- Carries a plough disc's fixed axle and lets the disc's lean be changed.
- Swings between two plates 67.8 mm apart on an M16 bolt. Datum: this pivot.
- An M12 lock bolt fits the plates' three holes, on a 93 mm radius above the pivot and 15 degrees apart, the middle one 16 degrees outward of plumb. Leans of 12, 16 and 20 degrees are wanted.
- The axle crosses 66 mm below, parallel to the plates. It has a 36 mm press-fit shank with a 2 mm fillet under its collar. The collar bears 40 mm inward of the pivot, and a 47 mm washer sits 75 mm further out.
- An M16 screw reaches in from one plate, 48 mm from the pivot on the line to the middle lock hole, to 21.6 mm from mid-width. With the lock bolt out it must limit the swing to about 7 degrees each way.
- One part serves left and right legs, so the screw comes from either side.
- Lock bolt load: under 6 kN. 600 a year.

A solid arm, an eye and pockets in one piece make this a sand casting in ductile iron. It parts on its middle plane, with 2 degrees of draft outside and 4 in the pockets.

The side faces are milled to 67 mm, which leaves 0.4 mm each side. The top narrows over its last 12 mm to lead the arm in between the plates.

The three lock holes are 11 degrees apart. Against the plates' 15 degrees, each pair meets 4 degrees from the next. Holes spaced at 4 degrees would be only 6.5 mm apart and overlap.

A pocket 26 mm wide at its floor, and wider outward with the draft, gives the 16 mm screw about 6 mm of room each side at its tip. That allows about 7 degrees of swing. Both faces have a pocket, so one casting serves both legs, with a 16 mm web between.

The eye is 80 mm long and 58 mm across at its ends. A 5 mm counterbore seats the washer, and a 2.5 mm chamfer clears the axle's fillet.

The model, in FreeCAD:

```python
"""Hub arm."""

from math import cos, radians, sin, tan
import FreeCAD as App
import Part
from FreeCAD import Vector

CLOSE_M12, CLOSE_M16 = 12.3, 16.27  # for bolts that work as pins; the larger is a 41/64 inch drill
LOCK_RADIUS = 93
ARM_STEP = 11  # each of the cheeks' three lock holes has its own in the arm, for 12, 16 and 20 degrees of tilt
ARM_WIDTH = 67
ARM_DEPTH = 75
ARM_DRAFT = 2
AXLE_DROP, EYE_LENGTH, EYE_D, EYE_BORE = 66, 80, 58, 36
NUT_SEAT_D, NUT_SEAT_DEPTH = 50, 5  # counterbore for the axle's washer
ARM_LEAD, EYE_CHAMFER = (3, 12), 2.5  # lead-in between the cheeks, and room for the axle's fillet
POCKET, POCKET_Z, ARM_WEB = (26, 46), 48, 16  # the stop screw stands in it, and catches the arm while the lock bolt is out

X, Y, Z = Vector(1, 0, 0), Vector(0, 1, 0), Vector(0, 0, 1)


def lock_holes(step):
    """Three places on an arc above the pivot, so many degrees apart."""
    return [(LOCK_RADIUS * sin(radians(turn)), LOCK_RADIUS * cos(radians(turn))) for turn in (-step, 0, step)]


def pocket_outline(y, grow):
    """The pocket's rounded outline at y, grown by so much all round."""
    corner = 12
    x, z = POCKET[0] / 2 - corner, POCKET[1] / 2 - corner
    arcs = [
        [
            Vector(
                cx + (corner + grow) * cos(radians(start + turn)),
                y,
                POCKET_Z + cz + (corner + grow) * sin(radians(start + turn)),
            )
            for turn in (0, 45, 90)
        ]
        for cx, cz, start in ((x, z, 0), (-x, z, 90), (-x, -z, 180), (x, -z, 270))
    ]
    edges = []
    for i, arc in enumerate(arcs):
        edges.append(Part.Arc(*arc).toShape())
        edges.append(Part.LineSegment(arc[2], arcs[(i + 1) % 4][0]).toShape())
    return Part.Wire(edges)


def arm_body(width):
    """The cast arm: round on top, drafted from its middle plane, half round under the axle."""
    radius, top = width / 2, LOCK_RADIUS + ARM_DEPTH / 2
    lead = [(radius - ARM_LEAD[0] * k, top + ARM_LEAD[1] * (k - 1)) for k in (0, 2)]
    bottom = -AXLE_DROP - width

    middle = ARM_DEPTH / 2
    end = middle - width * tan(radians(ARM_DRAFT))
    section = [(end, -width), (middle, 0), (end, width), (-end, width), (-middle, 0), (-end, -width)]
    shank = Part.Face(Part.makePolygon([Vector(x, y, bottom) for x, y in section + section[:1]]))
    shank = shank.extrude(Z * (LOCK_RADIUS - bottom))
    half = [(0, -width), (end, -width), (middle, 0), (end, width), (0, width)]
    crown = Part.Face(Part.makePolygon([Vector(x, y, LOCK_RADIUS) for x, y in half + half[:1]]))
    crown = crown.revolve(Vector(0, 0, LOCK_RADIUS), Vector(0, -1, 0), 180)
    body = shank.fuse(crown)

    start, finish = Vector(-ARM_DEPTH, -radius, -AXLE_DROP), Vector(-ARM_DEPTH, radius, -AXLE_DROP)
    under = Part.Arc(start, Vector(-ARM_DEPTH, 0, -AXLE_DROP - radius), finish).toShape()
    sides = Part.makePolygon(
        [
            finish,
            Vector(-ARM_DEPTH, *lead[0]),
            Vector(-ARM_DEPTH, *lead[1]),
            Vector(-ARM_DEPTH, -lead[1][0], lead[1][1]),
            Vector(-ARM_DEPTH, -lead[0][0], lead[0][1]),
            start,
        ]
    )
    side = Part.Face(Part.Wire([under] + sides.Edges)).extrude(X * (2 * ARM_DEPTH))

    depth = width / 2
    pocket = Part.makeLoft(
        [
            pocket_outline(-ARM_WEB / 2, 0),
            pocket_outline(-ARM_WEB / 2 - depth, depth * tan(radians(2 * ARM_DRAFT))),
        ],
        True,
        True,
    )
    floor = max(pocket.Faces, key=lambda face: face.CenterOfMass.y)
    pocket = pocket.makeFillet(6, floor.Edges)
    return body.common(side).cut(pocket).cut(pocket.mirror(Vector(0, 0, 0), Y))


def arm_eye():
    """The pads round the axle, flaring at 45 degrees into the arm."""
    eye = Part.makeCylinder(EYE_D / 2 + 4, EYE_LENGTH, Vector(-EYE_LENGTH / 2, 0, -AXLE_DROP), X)
    return eye.makeChamfer(4, [edge for edge in eye.Edges if isinstance(edge.Curve, Part.Circle)])


pin_holes = [Part.makeCylinder(CLOSE_M16 / 2, 2 * ARM_WIDTH, Vector(0, -ARM_WIDTH, 0), Y)] + [
    Part.makeCylinder(CLOSE_M12 / 2, 2 * ARM_WIDTH, Vector(x, -ARM_WIDTH, z), Y) for x, z in lock_holes(ARM_STEP)
]

eye_start = Vector(-EYE_LENGTH / 2, 0, -AXLE_DROP)
bore = Part.makeCylinder(EYE_BORE / 2, EYE_LENGTH, eye_start, X)
nut_seat = Part.makeCylinder(
    NUT_SEAT_D / 2, NUT_SEAT_DEPTH, Vector(EYE_LENGTH / 2 - NUT_SEAT_DEPTH, 0, -AXLE_DROP), X
)
bore_chamfer = Part.makeCone(EYE_BORE / 2 + EYE_CHAMFER, EYE_BORE / 2, EYE_CHAMFER, eye_start, X)

arm = arm_body(ARM_WIDTH).fuse(arm_eye())
for tool in [bore, nut_seat, bore_chamfer] + pin_holes:
    arm = arm.cut(tool)

result = arm.removeSplitter()
Part.show(result)
```
